Each chain sprocket of a crate conveyor is a flat plate that needs a hub to sit on its shaft. 160 hubs a year.

- Shaft: 34.96 mm in diameter. Its keyway is 10 mm wide and 5 mm deep, for a round-ended key 10 × 8 × 32 mm.
- Sprocket plate: 12 mm thick, stainless steel, centred on the hub. Its bore is cut to suit the hub.
- The chain's links come within 62 mm of the shaft's axis.
- Torque: 210 N m if one chain jams and one hub takes the whole drive, with short peaks of 315 N m.
- The hub must not wander along the shaft, but a fitter must be able to shift it to line up the chains.
- Wet, with disinfectant; no paint or plating.

The hub is turned from 304 bar, so that it can be welded to the stainless plate. It is 60 mm in diameter and well clear of the links. It is 56 mm long, which covers a 50 mm key with 3 mm to spare at each end.

The 35 mm bore slides on the shaft, and 1 mm chamfers lead it on. The keyway is broached right through, 3.3 mm deep, and leaves 9 mm of wall.

An M8 set screw holds the hub in place and lets it be shifted. It sits 14 mm from the middle, clear of the plate, and 90° from the key. The 12.5 mm wall takes a 12 mm screw with nothing sticking out.

The key is the weak point, and sets the hub's length. With a 32 mm key, 210 N m at 17.5 mm is 12 kN, on 3 × 22 mm of flank: 182 MPa. A 315 N m peak gives 273 MPa, a third above the 205 MPa proof stress, so repeated jams can bruise the keyway. The shaft's designer is therefore asked to lengthen the key and the shaft's keyway from 32 to 50 mm, about the same middle: the peak's 18 kN on 3 × 40 mm of flank is then 150 MPa.

The model, in CadQuery:

```python
"""Sprocket hub."""

import cadquery as cq

HUB_D = 60
HUB_LONG = 56  # covers a key 50 long
SCREW_AT = 14
LEAD_IN = 1
SHAFT_D = 35
KEY_W, KEY_HUB = 10, 3.3  # DIN 6885 for a shaft of 35

hub = (
    cq.Workplane("XY")
    .cylinder(HUB_LONG, HUB_D / 2)
    .faces(">Z")
    .workplane()
    .hole(SHAFT_D)
    .edges("%CIRCLE")
    .edges(cq.selectors.RadiusNthSelector(0))
    .chamfer(LEAD_IN)
)

keyway = cq.Workplane("XY").box(KEY_W, SHAFT_D / 2 + KEY_HUB, HUB_LONG, centered=(True, False, True))
hub_screw = cq.Workplane("YZ", origin=(0, 0, SCREW_AT)).circle(4).extrude(-HUB_D)  # tapped M8

result = hub.cut(keyway).cut(hub_screw)
```
